- Needed: a passage for 1.8 l/s of filtered air from a robot vacuum's bin to its blower, under a circuit board.
- Datum: centre of the blower's eye, at the top of its grille; y to the rear.
- Eye: 30 mm across, facing up.
- Bin port: 40 × 6.5 mm, centred at y = −37.75, z = 4.45, in a wall that leans 3°. A foam gasket, 47 × 13.5 mm and 3 mm thick, is squeezed to 2 mm between wall and duct.
- Screw posts at x = ±26.5, y = −17.5, tops at z = 7.7, for 2.6 mm screws.
- Board: underside at z = 9.9, front edge at y = −14. A push-button on it at y = −3 needs support against a finger.
- Room: 59 mm wide and up to z = 13.5 near the port; the blower's rim at z = −4.3; posts from y = 27.
- 200,000 a year.

Between grille and board there are 9.9 mm, so the duct must be flat and wide. I keep the port's section: about 40 × 6.6 mm, or 260 mm², where 1.8 l/s flows at 7 m/s. It turns down through a 30 mm opening over the eye.

A closed box usually takes two pieces and a joint that can leak. Here one long side core, drawn out through the port end, forms the whole passage in one ABS moulding. The passage tapers by 0.55° a side for it, leaving walls of about 1.2 mm at the port and 1.7 at the far end.

The flange is about 49 × 15 mm, larger than the gasket, and leans 3° like the bin's wall, so the foam is squeezed evenly. Two lugs lie on the posts. The roof ends at z = 8.9, and a 4 mm stud on it fills the last millimetre under the push-button.

The model, in FreeCAD:

```python
"""Air duct, in the robot's coordinates: the brief's datum lies at (0, 68, 33.3)."""

from math import cos, radians, sin, tan

import FreeCAD as App
import Part
from FreeCAD import Vector


def pair(x, y):
    return [(x, y), (-x, y)]


R = 125
THIN = 1.5
DRAFT = 1
BLEND = 0.6
THIN_ROOT = THIN / 2
CLEAR = 2.9
KEY = (0, 65)
BIN_L = 73
BIN_Y = -5.5
BIN_TOP = 52
BIN_DRAFT = 3
BIN_REAR = BIN_Y + BIN_L / 2
PORT_W, PORT_LOW, PORT_TOP = 40, 34.5, 41
PORT_Z = (PORT_LOW + PORT_TOP) / 2
PORT_GAP = 2
FAN = (0, 68)
INLET = 30
GRILLE_TOP = 33.3
DUCT_SCREWS = pair(26.5, 50.5)
BOARD_Z = 43.2


def oblong(w, l, r, at, z):
    arcs = []
    for i, (sx, sy) in enumerate([(1, 1), (-1, 1), (-1, -1), (1, -1)]):
        center = Vector(at[0] + sx * (w / 2 - r), at[1] + sy * (l / 2 - r), z)
        arcs.append(Part.makeCircle(r, center, Vector(0, 0, 1), 90 * i, 90 * i + 90))
    outline = []
    for i, arc in enumerate(arcs):
        outline += [Part.makeLine(arcs[i - 1].Vertexes[-1].Point, arc.Vertexes[0].Point), arc]
    return Part.Wire(outline)


def link(a, b, w, z):
    a, b = Vector(a[0], a[1], z), Vector(b[0], b[1], z)
    along = (b - a).normalize() * (w / 2)
    side = Vector(-along.y, along.x, 0)
    return Part.Wire([
        Part.LineSegment(a - side, b - side).toShape(),
        Part.Arc(b - side, b + along, b + side).toShape(),
        Part.LineSegment(b + side, a + side).toShape(),
        Part.Arc(a + side, a - along, a - side).toShape(),
    ])


def prism(w, l, r, at, z0, z1, draft=DRAFT, blend=0.0):
    """blend rounds the edges at z1."""
    inset = abs(z1 - z0) * tan(radians(draft))
    solid = Part.makeLoft([oblong(w, l, r, at, z0), oblong(w - 2 * inset, l - 2 * inset, r - inset, at, z1)], True, True)
    if blend:
        solid = solid.makeFillet(blend, [e for e in solid.Edges if abs(e.CenterOfMass.z - z1) < 0.01])
    return solid


def slab(section, half):
    """A solid from (y, z) corners, reaching half to each side of x = 0."""
    points = [Vector(-half, y, z) for y, z in section]
    return Part.Face(Part.makePolygon(points + points[:1])).extrude(Vector(2 * half, 0, 0))


def port_plane(gap):
    """Parallel to the bin's rear wall and gap behind it, at the port's middle; its z points into the bin."""
    normal = Vector(0, -cos(radians(BIN_DRAFT)), sin(radians(BIN_DRAFT)))
    middle = Vector(0, BIN_REAR - (BIN_TOP - PORT_Z) * tan(radians(BIN_DRAFT)), PORT_Z)
    return Part.Plane(middle - normal * gap, normal)


def duct_room():
    """The passage from the bin's port to the blower's eye; it tapers for its side core."""
    room = prism(PORT_W + 0.1, PORT_TOP - PORT_LOW + 0.1, THIN, (0, 0), 0, FAN[1] + INLET / 2 + 5 - BIN_REAR, 0.55, BLEND)
    place = App.Placement(Vector(0, BIN_REAR - 4, PORT_Z), App.Rotation(Vector(1, 0, 0), -90))
    return room.transformed(place.toMatrix())


top, rear, face_y = PORT_TOP + 1.2, FAN[1] + INLET / 2 + 2.6, port_plane(PORT_GAP).Position.y
front, low, high, lean = face_y + 0.8, PORT_Z - 7.6, PORT_Z + 7.6, 7.6 * tan(radians(BIN_DRAFT))
knee, crest = (front + 1.1, top), (front + 1.05, high)

flange = slab([(face_y - lean, low), (front + 0.9, low), knee, crest, (face_y + lean, high)], PORT_W)
side = [(PORT_W / 2 + 4.3, PORT_Z - 8), (PORT_W / 2 + 4.5, top), (PORT_W / 2 + 4.4, PORT_Z + 8)]
points = [Vector(x, -R, z) for x, z in side + [(-x, z) for x, z in side[::-1]]]
flange = flange.common(Part.Face(Part.makePolygon(points + points[:1])).extrude(Vector(0, 2 * R, 0)))

duct = flange.common(Part.makeBox(2 * R, 2 * R, top, Vector(-R, -R, 0)))
duct = duct.fuse(prism(PORT_W + 2.6, rear - front, 0.5, (0, (front + rear) / 2), top, GRILLE_TOP)).removeSplitter()
# the inside corners between the flange's rear face and the duct's sides and floor
roots = [
    e for e in duct.Edges
    if front + 0.9 < e.CenterOfMass.y < front + 1.1
    and abs(e.CenterOfMass.x) < PORT_W / 2 + 2
    and GRILLE_TOP - 0.01 < e.CenterOfMass.z < top - 0.01
]
duct = duct.makeFillet(THIN_ROOT, roots)

# between the flange and the roof
cove = slab([(front, top - 0.5), (front + 2, top - 0.5), (front + 2, top), knee, crest, (front, high)], PORT_W / 2 + 1.2)
cove = cove.makeFillet(THIN_ROOT, [e for e in cove.Edges if e.CenterOfMass.distanceToPoint(Vector(0, *knee)) < 0.01])

lugs = []
inset = (top - PORT_TOP) * tan(radians(DRAFT))
for x, y in DUCT_SCREWS:
    ends = (x, y), (x * 0.8, y)
    lugs.append(Part.makeLoft([link(*ends, 7, top), link(*ends, 7 - 2 * inset, PORT_TOP)], True, True))

# props the board under the switch
prop = Part.makeCone(2, 2 - (BOARD_Z - top) * tan(radians(DRAFT)), BOARD_Z - top, Vector(*KEY, top))

duct = duct.multiFuse([flange, cove, prop] + lugs).removeSplitter()
duct = duct.cut(duct_room())
duct = duct.cut(Part.makeCylinder(INLET / 2, PORT_LOW + 1 - GRILLE_TOP, Vector(*FAN, GRILLE_TOP)))
for x, y in DUCT_SCREWS:
    duct = duct.cut(Part.makeCylinder(CLEAR / 2, top - PORT_TOP, Vector(x, y, PORT_TOP)))

result = duct.removeSplitter()
Part.show(result)
```
